A hand-turned screw racks a ship's circuit breaker in and out of its cradle in eleven turns, and its rear end needs a bearing on the breaker's floor; we build 1,000 breakers a year. The screw's axis lies 15 mm above the floor, its tail is 10.94 mm in diameter and 12.7 mm long behind a 20 mm collar, and the 3 mm floor has two 6.6 mm holes, 13 mm to either side of the axis and 6.4 mm behind the bearing's front face, on which the collar runs. While the breaker is drawn out the collar pushes rearward with at most 2.5 kN; the floor is flat for 26 mm to the right of the axis and ends 16 mm behind the collar.

The bearing has to hold a slow screw and take its thrust 15 mm above a thin floor. A block cut by laser from 12.7 mm S235 plate does both: its thickness is the bearing's length, and its front face is the thrust face. The bore is reamed to 11 mm. Eleven turns by hand for each racking don't call for a bush, and the collar presses the face with only 2,500 N / 219 mm² = 11 MPa.

The thrust tries to tip the block over its rear edge. Two M6 screws from below, 6.35 mm before that edge, hold it with 2,500 × 15 / 6.35 / 2 = 2.95 kN each, or 147 MPa. Their threads are 12 mm deep, and at 13 mm from the axis they leave 4.5 mm of steel beside the bore.

The block is 38 mm wide and 29 mm high, which leaves 8.5 mm over the bore, and its upper corners are rounded. It is zinc-plated, with the bore masked.

The model, in FreeCAD:

```python
"""Rear block."""

import FreeCAD as App
import Part
from FreeCAD import Vector

FRAME_T = 3.04
BLOCK_T = 12.7
PITCH = {3: 0.5, 4: 0.7, 5: 0.8, 6: 1, 8: 1.25, 10: 1.5}
CORE = {3: 2.5, 4: 3.3, 5: 4.2, 6: 5, 8: 6.8, 10: 8.5}
SIDES = (-1, 1)
FLOOR_Z = 30
FLOOR_TOP = FLOOR_Z + FRAME_T
RACK_Z = 48
BLOCK_BOLT_X = 13
SCREW_TAIL = 11


def blind_thread(shape, start, depth, d, *centres):
    """Tapped upward from start; the core hole runs on for the tap's lead."""
    for x, y in centres:
        base = Vector(x, y, start)
        shape = shape.cut(Part.makeCylinder(d / 2, depth, base))
        shape = shape.cut(Part.makeCylinder(CORE[d] / 2, depth + 2 * PITCH[d], base))
    return shape


def racking_block(bore):
    foot = FLOOR_TOP - RACK_Z
    block = Part.makeBox(2 * 19, BLOCK_T, 14 - foot, Vector(-19, 0, foot))
    top_corners = [e for e in block.Edges if abs(e.CenterOfMass.x) > 18 and e.CenterOfMass.z > 13]
    block = block.makeFillet(8, top_corners)
    block = block.cut(Part.makeCylinder(bore / 2, BLOCK_T + 2, Vector(0, -1, 0), Vector(0, 1, 0)))
    return blind_thread(block, foot, 12, 6, *[(s * BLOCK_BOLT_X, BLOCK_T / 2) for s in SIDES])


result = racking_block(SCREW_TAIL)
Part.show(result)
```
